Under the wing plate of a robotic pipetting tool sits the piece that carries the cylinder and guides the ejector. Take the face against the plate as z 0, down negative.

- Plate: Ø13.5 bore; M3 threads at X ±18.5 for countersunk screws from below; Ø2 dowel at (-10.2, -4.6), 2.5 proud.
- Cylinder housing: seats at z -5 on an M15 x 1 thread with a Ø15.2 centring bore, 3 deep; its thread ends 11.6 mm deep. It is tightened to 1 N m and pressed up with 30 N.
- Ejector: its Ø11.8 skirt ends at z -9 at rest and slides 6 mm down. A shoulder above the skirt, at z 7, must be stopped after those 6 mm. A Ø11.5 spring follows inside.
- The ejector's arm and rod pass outside, toward +Y, from 10 mm off the axis.

It sees 121 °C steam, and we build 1,000 a year.

Guide bore, pilot, centring land and thread must run true to each other, so this is a turned part, in 303 for steam and easy cutting.

The bore is Ø11.9 and closed all round over its 16 mm length, which gives the Ø11.8 skirt 0.1 mm of play. A pilot standing 1 mm up into the plate centres the flange, and its top face is the ejector's lower stop.

Below, a land 2.5 long centres the housing as the M15 x 1 thread draws it home. The thread's relief is Ø13.7, which leaves 0.9 mm of wall. Tightening to 1 N m pulls with about 330 N, or 9 MPa on that ring.

The disc is Ø45 to hold the two M3 screws. It is then milled to 14 mm width, so the ejector's arm and rod can pass beside it. Its underside slopes from 5 mm thick to 3.8 at the rim.

The part in FreeCAD (millimetres):

```python
"""Flange."""

import FreeCAD as App
import Part
from FreeCAD import Vector

MOUTH = 0.2  # chamfer on the pilot, the guide bore and the dowel's hole
PILOT_PLAY = 0.03  # off the diameter of a spigot
BORE_D = 13.5  # the plate's bore, which takes the pilot
WING_W = 14
FLANGE_SCREW_X = 18.5
DOWEL_AT = (-10.2, -4.6)
DOWEL_SLIP, DOWEL_DRILL, DOWEL_DEPTH = 2.02, 1.9, 3
M3_CLEAR = 3.4
M3_HEAD = 6.72
RUN_OUT = 0.7  # drilled hole beyond a tap or reamer
FLANGE_D, FLANGE_T, FLANGE_RIM, FLANGE_FLAT_D = 45, 5, 3.8, 24
PILOT_H = 1  # its top is the ejector's lower stop
NOSE_D = 15
NOSE_L = 10
LAND_D, LAND_L = 15.2, 2.5  # centres the housing
RELIEF_D, RELIEF_W, FLAT_OVERCUT = 13.7, 1.5, 0.2
WELL_D = 11.9  # guides the slider's skirt and the ejector spring
FLANGE_SCREW_SEAT = 3.85


def section(corners):
    """Half section of a round piece through (radius, height) corners."""
    points = [Vector(r, 0, z) for r, z in corners]
    return Part.Face(Part.makePolygon(points + points[:1]))


def blind_hole(d, depth, drill):
    """A tapped or reamed hole down from z = 0, with the drilled end beyond it."""
    hole = Part.makeCylinder(d / 2, depth, Vector(0, 0, -depth))
    return hole.multiFuse([
        Part.makeCylinder(drill / 2, depth + RUN_OUT, Vector(0, 0, -depth - RUN_OUT)),
        Part.makeCone(d / 2, d / 2 + MOUTH, MOUTH, Vector(0, 0, -MOUTH)),
    ])


def flange_outline():
    pilot, land, relief, end = (BORE_D - PILOT_PLAY) / 2, (LAND_D - PILOT_PLAY) / 2, -FLANGE_T - LAND_L, -FLANGE_T - NOSE_L
    return [(pilot - MOUTH, PILOT_H), (pilot, PILOT_H - MOUTH), (pilot, 0), (FLANGE_D / 2, 0), (FLANGE_D / 2, -FLANGE_RIM), (FLANGE_FLAT_D / 2, -FLANGE_T),
            (land, -FLANGE_T), (land, relief), (RELIEF_D / 2, relief), (RELIEF_D / 2, relief - RELIEF_W), (NOSE_D / 2, relief - RELIEF_W),
            (NOSE_D / 2, end + 0.7), (NOSE_D / 2 - 0.7, end)]


def flange_bore():
    return [(WELL_D / 2 + MOUTH, PILOT_H), (WELL_D / 2, PILOT_H - MOUTH), (WELL_D / 2, MOUTH - FLANGE_T - NOSE_L), (WELL_D / 2 + MOUTH, -FLANGE_T - NOSE_L)]


flange = section(flange_outline() + flange_bore()[::-1]).revolve(Vector(0, 0, 0), Vector(0, 0, 1), 360)

for y in (WING_W / 2, -WING_W / 2 - FLANGE_D):
    flat = Part.makeBox(FLANGE_D, FLANGE_D, FLANGE_T + FLAT_OVERCUT, Vector(-FLANGE_D / 2, y, -FLANGE_T - FLAT_OVERCUT))
    flange = flange.cut(flat)

sink_r = M3_HEAD / 2 + FLANGE_T - FLANGE_SCREW_SEAT
for x in (-FLANGE_SCREW_X, FLANGE_SCREW_X):
    base = Vector(x, 0, -FLANGE_T)
    screw = Part.makeCylinder(M3_CLEAR / 2, FLANGE_T + 1, base)
    sink = Part.makeCone(sink_r, M3_CLEAR / 2, sink_r - M3_CLEAR / 2, base)
    flange = flange.cut(screw.fuse(sink))

dowel = blind_hole(DOWEL_SLIP, DOWEL_DEPTH, DOWEL_DRILL)
flange = flange.cut(dowel.translated(Vector(*DOWEL_AT, 0)))

result = flange.removeSplitter()
Part.show(result)
```
